This is the floor of a sheet-steel connector box at the foot of a robot, and it also fastens the box, about 10 kg in all, to the cast base. With x measured backward from the base's vertical axis, the box's 3 mm walls form a channel 300 wide from x = 216 to 346, with 6 mm outside corners, and are welded to the floor all round; the base offers four M8 threads at x = 258 and 278, 161 either side of the middle. A raised round deck of 261 radius stands in front, milled down to 258 beyond 32° from the middle line, a cover's flanges pass 5 above the base beside the walls, and coolant may splash the box; 1,500 a year.

A flat laser-cut sheet does the job: 3 mm DC01, the same thickness as the walls, welds to them evenly, and the finished box is coated as one piece.

The M8 threads lie outside the walls, so two ears, 42 wide, reach out to 172 from the middle. Their 9 mm holes give the M8 screws some play. At 3 thick the ears pass 2 below the cover's flanges.

The front edge runs straight at x = 264, 3 clear of the deck. At each side a tapering tip continues to x = 216, so that the wall has floor beneath it over its whole length. The tip is still 6 wide at its end, twice the wall. The rear corners follow the channel's 6 mm bends. The edges of the outline are broken by 0.2, as fitters reach into the box.

The model, in CadQuery:

```python
"""Box floor."""

import cadquery as cq

SHEET_BREAK = 0.2
BOX_EAR = 268
BOX_FEET = 161
DRUM_D = 520
BOX_BACK = 346
BOX_WIDTH = 300
BOX_SHEET = 3
BOX_SIDE = 130

FLOOR_SIDE = [
    (BOX_BACK, BOX_WIDTH / 2),
    (BOX_EAR + 21, BOX_WIDTH / 2),
    (BOX_EAR + 21, BOX_FEET + 11),
    (BOX_EAR - 21, BOX_FEET + 11),
    (BOX_EAR - 21, BOX_WIDTH / 2),
    (BOX_BACK - BOX_SIDE, BOX_WIDTH / 2),
    (BOX_BACK - BOX_SIDE, BOX_WIDTH / 2 - 6),
    (DRUM_D / 2 + 4, BOX_WIDTH / 2 - 14),
]
FLOOR_OUTLINE = FLOOR_SIDE + [(u, -v) for u, v in FLOOR_SIDE[::-1]]

floor = cq.Workplane("XY").polyline(FLOOR_OUTLINE).close().extrude(BOX_SHEET)

# back corners
floor = floor.edges("|Z and >X").fillet(2 * BOX_SHEET)

# roots of the ears
floor = (
    floor.edges("|Z")
    .filter(lambda e: abs(e.Center().x - BOX_EAR) < 22 and abs(abs(e.Center().y) - BOX_WIDTH / 2) < 0.01)
    .fillet(2)
)

# tips of the ears
floor = floor.edges("|Z and (>Y or <Y)").fillet(5)

# corners beside the drum
floor = (
    floor.edges("|Z")
    .filter(lambda e: abs(e.Center().x - (DRUM_D / 2 + 4)) < 0.01 and abs(e.Center().y) < BOX_WIDTH / 2 - 10)
    .fillet(5)
)

floor = floor.faces("|Z").edges().chamfer(SHEET_BREAK)

floor = (
    floor.faces(">Z")
    .workplane(origin=(BOX_EAR, 0, 0))
    .rarray(20, 2 * BOX_FEET, 2, 2)
    .hole(9)
)

result = floor
```
